Where a servo's lead leaves the case, fuel mist must stay out and the wires must not chafe or be pulled off their solder joints.

- The lead is a flat ribbon: three 1.4 mm cores side by side, joined by 1 mm webs.
- It passes a notch 6 mm wide and 3 mm high in a 1.29 mm end wall. The notch is open at the bottom until a cover closes it.
- The cover's rim is 2.2 mm thick and reaches 1 mm further in than the wall, and its top is the notch's lower edge. The cover's sealing ring lies in a groove in that top, passes under the notch and stands 0.15 mm proud.
- Outside, the lead may be bent sharply in any direction. There is 5 mm of room beyond the wall.
- Model fuel and oil, -10 to 45 °C.
- One per servo, 20,000 a year.

Fuel and oil point to nitrile rubber, transfer moulded with a side core that forms the ribbon-shaped hole.

The neck is 6.4 × 3.4 mm, 0.2 mm over the notch on every side. Closing the cover squeezes it against the wall, the cover and the lead together, so one part seals all three.

A flange 0.9 mm thick on each face of the wall overlaps the notch by 0.6 mm or more and holds the grommet against a pull. The flanges are 1.2 mm apart, so they pinch the wall by 0.09 mm. The outer flange goes all the way round. The inner one ends level with the neck at the bottom, because the cover's rim reaches further in than the wall and would be in its way.

The neck's squeeze alone would hold the lead too weakly in the grommet. Nitrile squeezed by 20% presses with about 1 MPa on 12 mm² of lead, which at an oily friction of 0.3 holds 4 N; a tug would slide the lead through and load the solder joints. So before it is soldered, the lead is glued into the hole over its full 6.4 mm, with a flexible two-part epoxy, since the nitromethane in model fuel dissolves cyanoacrylate. The epoxy must first be tried on samples wetted with the fuel. On 67 mm² even 0.5 MPa holds 33 N.

Outside, a tapered snout 3.4 mm long spreads the bend in the lead. With its flange it stands 4.3 mm out, inside the 5 mm allowed.

The model, in CadQuery:

```python
"""Lead grommet. The origin lies on the lead's axis, in the outer face of the end wall."""

import math

import cadquery as cq

SHUT_DRAFT = 3
WALL = 1.2
LEAD_IN = 0.3
WIRE_D = 1.4
WEB_T = 1
NOTCH_W, NOTCH_H, GROMMET_SQUEEZE = 6, 3, 0.2
FLANGE, FLANGE_T, SNOUT_L, GROMMET_R = 0.6, 0.9, 3.4, 0.5


def rounded_rect(width, height, radius):
    return cq.Sketch().rect(width, height).vertices().fillet(radius)


def ribbon_section():
    """The three cores and the webs between them, across y. The notch squeezes the grommet on to this."""
    r, h = WIRE_D / 2, WEB_T / 2
    dy = math.sqrt(r**2 - h**2)  # from a core's centre to where the web meets it
    return (
        cq.Workplane("YZ")
        .moveTo(-WIRE_D + dy, h)
        .threePointArc((-WIRE_D - r, 0), (-WIRE_D + dy, -h))
        .lineTo(-dy, -h)
        .threePointArc((0, -r), (dy, -h))
        .lineTo(WIRE_D - dy, -h)
        .threePointArc((WIRE_D + r, 0), (WIRE_D - dy, h))
        .lineTo(dy, h)
        .threePointArc((0, r), (-dy, h))
        .close()
    )


neck_w, neck_h = NOTCH_W + 2 * GROMMET_SQUEEZE, NOTCH_H + 2 * GROMMET_SQUEEZE

neck = cq.Workplane("YZ").placeSketch(rounded_rect(neck_w, neck_h, GROMMET_SQUEEZE)).extrude(WALL)
inner_flange = (
    cq.Workplane("YZ", origin=(WALL, 0, FLANGE / 2))
    .placeSketch(rounded_rect(NOTCH_W + 2 * FLANGE, neck_h + FLANGE, GROMMET_R))
    .extrude(FLANGE_T)
)
outer_flange = (
    cq.Workplane("YZ")
    .placeSketch(rounded_rect(NOTCH_W + 2 * FLANGE, NOTCH_H + 2 * FLANGE, GROMMET_R))
    .extrude(-FLANGE_T)
)
snout = (
    cq.Workplane("YZ", origin=(-FLANGE_T, 0, 0))
    .placeSketch(rounded_rect(neck_w + LEAD_IN, neck_h + LEAD_IN, 2 * GROMMET_R))
    .extrude(-SNOUT_L, taper=SHUT_DRAFT)
)
grommet = neck.union(inner_flange).union(outer_flange).union(snout)

# The lead is glued into this hole over its full length, before it is soldered.
grommet = grommet.cut(ribbon_section().extrude(2 * SNOUT_L, both=True))

result = grommet
```
